A milling spindle's clamp and a strut for its hoses must both go onto a robot's standard tool flange, whose holes fit neither.

Datum: the flange's face and axis, with Y and Z across it, mm.

- Flange: 160 across, recess 80 H7 × 8 deep, six M10 on 125 (the first on +Y), dowel 10 at Z 62.5.
- Clamp: a flat foot 70 × 124, centred at Y −38. Holes for M8 at Y −54 and −22, Z ±30. Holes for 8 mm dowels at Y −48, Z ±45.
- Strut: a flat plate starting at Y 34, with M8 holes at Y 52, Z ±26.
- Both feet lie in one plane. The spindle's axis runs 76 from the flange.
- Load: 15 kg in any attitude, and about 220 N at the cutter, 193 off the axis.
- Chips and coolant.
- 1,200 a year. Its mass counts against the payload.

Three of the six flange screws lie under the clamp's foot, so their heads have to disappear. That sets the thickness. An M10 head needs 10 mm, I sink it 11 and leave 9 mm beneath it, which makes a 20 mm disc.

The disc is 170 mm across and holds every screw and dowel of both feet. The clamp's outer corners stand over its rim by about 11 mm, which does no harm.

A spigot of 80 mm, 0.04 under size and 6 high, centres the disc in the flange. A through hole for the 10 mm dowel fixes its angle. Two 8 mm dowels locate the clamp, so it returns to its place after it has been off. The clamp and strut screws have 13 mm of M8 thread.

Loads are small and weight counts, so I use 6061-T6. A sawn disc is turned, then drilled and tapped on the mill.

The model, in FreeCAD:

```python
"""Tool adapter.

The solid's axis is Z, and the flange's face lies at Z = 250. The brief's Y and Z are the solid's X and Y.
"""

import math
import FreeCAD as App
import Part
from FreeCAD import Vector

WRIST = 250
SLIP = 0.04
PITCHES = {3: 0.5, 4: 0.7, 5: 0.8, 6: 1, 8: 1.25, 10: 1.5, 12: 1.75, 14: 2, 16: 2, 20: 2.5}
CLEARANCE = {3: 3.4, 4: 4.5, 5: 5.5, 6: 6.6, 8: 9, 10: 11, 12: 13.5, 16: 17.5}
COUNTERBORE = {5: 10, 6: 11, 8: 15, 10: 18, 12: 20, 16: 26}


def polar(radius, angle):
    return radius * math.cos(math.radians(angle)), radius * math.sin(math.radians(angle))


def circle(d, count, start=0):
    return [polar(d / 2, start + 360 * k / count) for k in range(count)]


def corners(width, height):
    return [(u * width / 2, v * height / 2) for u, v in ((1, 1), (-1, 1), (-1, -1), (1, -1))]


def turned(profile):
    """Revolves corners (radius, height) about Z."""
    points = [Vector(r, 0, z) for r, z in profile]
    section = Part.Face(Part.makePolygon(points + points[:1]))
    return section.revolve(Vector(0, 0, 0), Vector(0, 0, 1), 360)


def tap_drill(d):
    return round(d - PITCHES[d] + 0.01, 1)


def drilled(d, depth, sink, sink_d):
    return turned([(0, 0), (sink_d / 2, 0), (sink_d / 2, -sink), (d / 2, -sink), (d / 2, -depth), (0, -depth)])


def tapped(d, depth, spare=3):
    """A blind tapped hole; spare: pitches drilled deeper."""
    core, floor = tap_drill(d) / 2, -depth - spare * PITCHES[d]
    return turned([(0, 0), (d / 2, 0), (d / 2, -depth), (core, -depth), (core, floor), (0, floor - 0.36 * core)])


def reamed(d, depth):
    return Part.makeCylinder(d / 2, depth, Vector(0, 0, -depth))


FLANGE_PILOT = 80
TOOL_SCREW = 10
ADAPTER, ADAPTER_FACE = 170, WRIST + 20
THICKNESS = ADAPTER_FACE - WRIST
CLAMP_Y = -38
ADAPTER_PROFILE = [
    (0, WRIST - 6),
    (FLANGE_PILOT / 2 - 1, WRIST - 6),
    (FLANGE_PILOT / 2 - SLIP / 2, WRIST - 5),
    (FLANGE_PILOT / 2 - SLIP / 2, WRIST),
    (ADAPTER / 2 - 1, WRIST),
    (ADAPTER / 2, WRIST + 1),
    (ADAPTER / 2, ADAPTER_FACE - 1),
    (ADAPTER / 2 - 1, ADAPTER_FACE),
    (0, ADAPTER_FACE),
]

# each hole with its places on the adapter's face
ADAPTER_HOLES = (drilled(CLEARANCE[TOOL_SCREW], THICKNESS, 11, COUNTERBORE[TOOL_SCREW]), circle(125, 6))
SADDLE_TAPS = (tapped(8, 13), [(CLAMP_Y + x, y) for x, y in corners(32, 60)])
STRUT_TAPS = (tapped(8, 13), [(52, 26), (52, -26)])
SADDLE_DOWELS = (reamed(8, 12), [(-48, 45), (-48, -45)])
TOOL_DOWEL = (reamed(10.02, THICKNESS), [polar(62.5, 90)])

cuts = []
for hole, places in (ADAPTER_HOLES, SADDLE_TAPS, SADDLE_DOWELS, STRUT_TAPS, TOOL_DOWEL):
    cuts += [hole.translated(Vector(x, y, ADAPTER_FACE)) for x, y in places]

result = turned(ADAPTER_PROFILE).cut(cuts)
Part.show(result)
```
